Along the axis of a sealed robot joint, something must pass the next joint's cables and bring the output's rotation to a sensor at the back. z starts at a stop in the front cap.

- Cable bundle: 8 mm.
- Front cap: bore 12 mm, from z = 0 to 9; it drives this part at up to 120 rpm.
- A gear with a 12.5 mm bore spins round it at 2,674 rpm.
- In front of that gear, at z = 11.15 to 28.9, a plastic sleeve with a 12.4 mm bore spins round it at up to 446 rpm.
- A bearing, bore 12, supports it at z = 61.5 to 66.5 and must slide on in assembly.
- An encoder disc, bore 12, sits at z = 74.7 to 79.7, with an M2 set screw at z = 77.95. It must return to the same height and angle after removal.
- A rubber lip seal for a 12 mm shaft runs at z = 82.5 to 85.5, with water outside.
- Yearly need: 1,200.

Cables inside and a spinning sleeve and gear outside leave a thin ring of space. A 10 mm bore clears the bundle, and a 12 mm outside leaves a 1 mm wall.

Water and a rubber lip meet at the rear end, so the tube is stainless steel 420, heat-treated for hardness and ground where bearing and seal run. It starts as tube, which saves drilling a bore 85.5 mm long.

The first 9 mm measure 12.05 mm and press into the cap. The rest is 11.98 mm, so the bearing and the encoder disc slide on, and the gear keeps 0.26 mm of air all round. The sleeve is the closest, with 0.21 mm.

A groove for a snap ring, 11.4 mm in diameter at z = 73.7, gives the disc its height. A flat 5.7 mm from the axis gives its angle: the set screw lands on it. Both leave 0.7 mm of wall, enough behind the bearing, where the tube carries only seal drag and the disc.

CAD program (CadQuery, mm):

```python
"""Centre tube."""

import cadquery as cq

EDGE = 0.3
FINE_SLIP = 0.02
TUBE_TIGHT = 0.05
GEAR_L = 36
BULK_L = 12.5
STATOR_L = 17.5
SHIELD_L = 8
Z_BULK = GEAR_L
Z_STATOR = Z_BULK + BULK_L
Z_SHIELD = Z_STATOR + STATOR_L
Z_CAP = Z_SHIELD + SHIELD_L
Z_FLANGE = 2
DISH_H = 1.5
Z_DISH = Z_FLANGE + DISH_H
CENTRE_L = 10
BORE_D, TUBE_D, TUBE_STOP = 10, 12, 1
TUBE_SLIP_D, TUBE_PRESS_D = TUBE_D - FINE_SLIP, TUBE_D + TUBE_TIGHT
TUBE_CLIP = (11.4, 1.1, 1, 13.6)
HUMP_H = 16
BOSS_H = 2.2
BOARD_T = 1.6
Z_BOARD = Z_CAP + BOSS_H
ENCODER_T = 1.5
SENSOR_H = 1
SENSOR_GAP = 0.4
OUTPUT_HUB_L = 3.5
Z_OUTPUT_ENCODER = Z_BOARD + BOARD_T + SENSOR_H + SENSOR_GAP
SET_SCREW_Z = ENCODER_T + OUTPUT_HUB_L / 2
FLAT_X, FLAT_L = 5.7, 5  # the tube's flat gives the output's disc its angle, and a snap ring its height
Z_TUBE = Z_DISH + TUBE_STOP
TUBE_L, TUBE_GROOVE_Z, FLAT_Z = Z_CAP + HUMP_H - Z_TUBE, Z_OUTPUT_ENCODER - TUBE_CLIP[2] - Z_TUBE, Z_OUTPUT_ENCODER + SET_SCREW_Z - Z_TUBE
CENTRE_TUBE = [(TUBE_PRESS_D, 0), (TUBE_PRESS_D, CENTRE_L - TUBE_STOP), (TUBE_SLIP_D, CENTRE_L - TUBE_STOP), (TUBE_SLIP_D, TUBE_L),
               (BORE_D, TUBE_L), (BORE_D, 0)]


def groove(d, z, width, lip_d):
    """The cutter of a groove to the diameter d, from z rearward."""
    return cq.Workplane("XY", origin=(0, 0, z)).circle((lip_d + 1) / 2).circle(d / 2).extrude(width)


tube = (
    cq.Workplane("XZ")
    .polyline([(d / 2, z) for d, z in CENTRE_TUBE])
    .close()
    .revolve(360, (0, 0, 0), (0, 1, 0))
    .faces("<Z or >Z")
    .edges()
    .chamfer(EDGE)
)
flat = cq.Workplane("XY", origin=(FLAT_X, 0, FLAT_Z)).box(TUBE_D, TUBE_D, FLAT_L, centered=(False, True, True))

result = tube.cut(groove(TUBE_CLIP[0], TUBE_GROOVE_Z, TUBE_CLIP[1], TUBE_D)).cut(flat)
```
